On the table of a connector press, flat ribbon must be guided by its edges, on both sides of the connector. Four guides per press, 2,000 a year.

Datum: the table's middle, x across the ribbon, y along it. The ribbon is about 1 mm thick and 5 to 51 wide. The connector's channel runs along x and its edge is at y 3.2; the table ends at y 89.5. M4 threads lie at y 19.5 and 73.5, in rows at x -19.5, -12, 15, 23 and 31, for screws with heads 7.6 across. The guides must reach every position between neighbouring rows at the front. A ledge 2.5 high begins at x -25.5, behind.

Within y 12 the press bar comes down to 6 over the table. Only the ribbon rubs on the guides. The operator resets them with a key.

A flat strip does this: 86 long, so that it guides from just beside the channel to the table's end, and 16 wide. Two cross slots, 54 apart, fit the threads.

The slots let the strip move 7.5 on a row. The front rows are 8 apart, and the 4.5 slot gives an M4 screw another 0.25 each way, so the ranges of neighbouring rows meet. Each slot is 12 long in all and leaves 2 of metal at either edge.

At 2.5 thick the strip stands well above the ribbon, is level with the ledge, and passes 3.5 under the lowered press bar.

I cut it by laser from stainless sheet, which needs no coating that the ribbon could rub off. The edge that guides is the laser's cut, so the strips are tumbled afterwards: a burr would mark the ribbon's insulation. The corners have a 1 mm radius.

CAD program (FreeCAD, mm):

```python
"""Cable guide. The origin is the middle of its underside, which lies on the table at y 46.5."""

import FreeCAD as App
import Part
from FreeCAD import Vector

CLEAR = {3: 3.4, 4: 4.5, 5: 5.5, 6: 6.6, 8: 9}  # ISO 273 medium
STRIP_T = 2.5
STRIP_W = 16
STRIP_L = 86
STRIP_PITCH = 54
SLOT_W = CLEAR[4]
SLOT_TRAVEL = 7.5


def slot(y):
    """Slot cutter along X, centred on x = 0 at the given y."""
    r = SLOT_W / 2
    x = SLOT_TRAVEL / 2
    z = -1
    p1 = Vector(-x, y - r, z)
    p2 = Vector(x, y - r, z)
    p3 = Vector(x, y + r, z)
    p4 = Vector(-x, y + r, z)
    wire = Part.Wire([
        Part.LineSegment(p1, p2).toShape(),
        Part.Arc(p2, Vector(x + r, y, z), p3).toShape(),
        Part.LineSegment(p3, p4).toShape(),
        Part.Arc(p4, Vector(-x - r, y, z), p1).toShape(),
    ])
    return Part.Face(wire).extrude(Vector(0, 0, STRIP_T + 2))


guide = Part.makeBox(STRIP_W, STRIP_L, STRIP_T, Vector(-STRIP_W / 2, -STRIP_L / 2, 0))
corners = [e for e in guide.Edges if abs(e.CenterOfMass.z - STRIP_T / 2) < 1e-6]
guide = guide.makeFillet(1, corners)

for y in (-STRIP_PITCH / 2, STRIP_PITCH / 2):
    guide = guide.cut(slot(y))

result = guide
Part.show(result)
```
